A juicer has a 230 V motor inside a steel skin that people touch, with no earth, and this part must insulate one from the other and not feed a flame. Heights from the counter, it stands on the base's floor at 16.5 mm round a kerb of radius 68.65 mm, inside the skin (inner radius 69.5 mm plus 0.1 mm per mm of height), and ends below a deck at 138.5 mm; in front the housing's trim hangs down in a round U, 55 mm wide at the deck with its foot at 116 mm, behind whose middle 32 mm there are 2.5 mm more of room. Ten air slots in the skin's back, 2.8 × 40 mm, centred 88 mm up at 4.5, 9.5, 14.5, 19.5 and 24.5 mm to both sides, must stay open. We need 100,000 a year.

A plastic wall does the insulating, so I mould it in flame-retardant ABS (V0), 2 mm thick. Its outside keeps 0.3 mm from the skin, its foot 0.2 mm from the kerb, and its top 0.4 mm from the deck, so it is trapped without screws. The cone's own slope, almost 6°, serves as draft.

The front is cut out 0.4 mm clear of the trim, with a tongue that rises behind its middle. The ten slots repeat the skin's; they all run straight back, so one slide forms them.

The edge gate sits at the back of the top edge, and a vestige there would press on the skin. A flat, 20 mm wide and sunk 0.6 mm, gives it room. The inside has the same flat, which keeps the wall at 2 mm.

The part in CadQuery (millimetres):

```python
"""Inner sleeve."""

import cadquery as cq

WALL = 2.5
THIN = 2
PLAY = 0.2
DRAFT = 1
BODY_R, FLARE = 70, 0.1  # radius at the counter, and its growth with height
BACKING = -0.8
RIM_Z, RIM_SLOPE, TRIM_W = 203, 5, 5
RIM = cq.Plane(cq.Location((0, 0, RIM_Z), (0, RIM_SLOPE, 0)))
NOTCH_TOP, NOTCH_FOOT, NOTCH_DEPTH, SHOULDER_R, NOTCH_R = 25.5, 21.5, 74, 50, 21
DECK_Z = 141
TROUGH_X = 46
DRIP_W = 32
VENT_W, VENT_PITCH, VENT_Z, VENT_H = 2.8, 5, 88, 40  # slots too narrow for a 3 mm test pin
VENTS = [side * (4.5 + k * VENT_PITCH) for k in range(5) for side in (1, -1)]
SLEEVE_Z = DECK_Z - WALL - 2 * PLAY  # the inner sleeve's top edge
GATE_ROOM = 0.6
BASE_R = 83
FLOOR_Z = 16.5
UP = (True, True, False)


def radius(z, off=0):
    return BODY_R + FLARE * z + off


def cone(off, low, high):
    """The body's cone, grown by off."""
    return (
        cq.Workplane("XZ")
        .polyline([(0, low), (radius(low, off), low), (radius(high, off), high), (0, high)])
        .close()
        .revolve()
    )


def beyond(x, z, tilt, offset):
    """A block that fills the upper side of a plane through (x, 0, z), tilted about Y."""
    plane = cq.Plane(cq.Location((x, 0, z), (0, tilt, 0)))
    return cq.Workplane(plane).workplane(offset=offset).box(600, 600, 400, centered=UP)


def window(off):
    """All that lies above the sloping rim and in its U-shaped notch, grown by off."""
    top = NOTCH_TOP + off
    half = [(150, 60), (150, -off), (top, -off), (NOTCH_FOOT + off, -NOTCH_DEPTH - off)]
    outline = (
        cq.Sketch()
        .polygon([*half, *[(-y, z) for y, z in half[::-1]], half[0]])
        .vertices("<Y")
        .fillet(NOTCH_R + off)
        .reset()
        .vertices(cq.selectors.BoxSelector((-top - 1, -off - 1, -1), (top + 1, -off + 1, 1)))
        .fillet(SHOULDER_R - off)
        .reset()
    )
    return (
        cq.Workplane(cq.Plane(RIM.origin, (0, 1, 0), RIM.xDir))
        .placeSketch(outline)
        .extrude(150)
        .intersect(beyond(TROUGH_X, DECK_Z, 75, -off))
        .union(cq.Workplane(RIM).workplane(offset=-off).box(300, 300, 60 + off, centered=UP))
    )


def notch(play):
    """What is cut from the sleeve's front, clear of the trim by play. In the middle a tongue stays, which rises behind the trim."""
    tongue = cq.Workplane("XY").box(300, DRIP_W - 2 * play, DECK_Z, centered=UP).cut(window(WALL + play))
    return window(TRIM_W + play).cut(tongue)


def vents():  # the cooling air leaves at the back, above the motor
    return (
        cq.Workplane("YZ")
        .pushPoints([(y, VENT_Z) for y in VENTS])
        .slot2D(VENT_H, VENT_W, 90)
        .extrude(-BASE_R)
    )


def sleeve_form(inset):
    """The sleeve's outside, or its inside. At the back of its top edge a flat sinks the gate, clear of the skin."""
    flat_x = GATE_ROOM - radius(SLEEVE_Z, BACKING)
    return cone(BACKING - inset, FLOOR_Z, SLEEVE_Z).intersect(beyond(flat_x, SLEEVE_Z, 90 - DRAFT, inset))


result = sleeve_form(0).cut(sleeve_form(THIN)).cut(notch(2 * PLAY)).cut(vents())
```
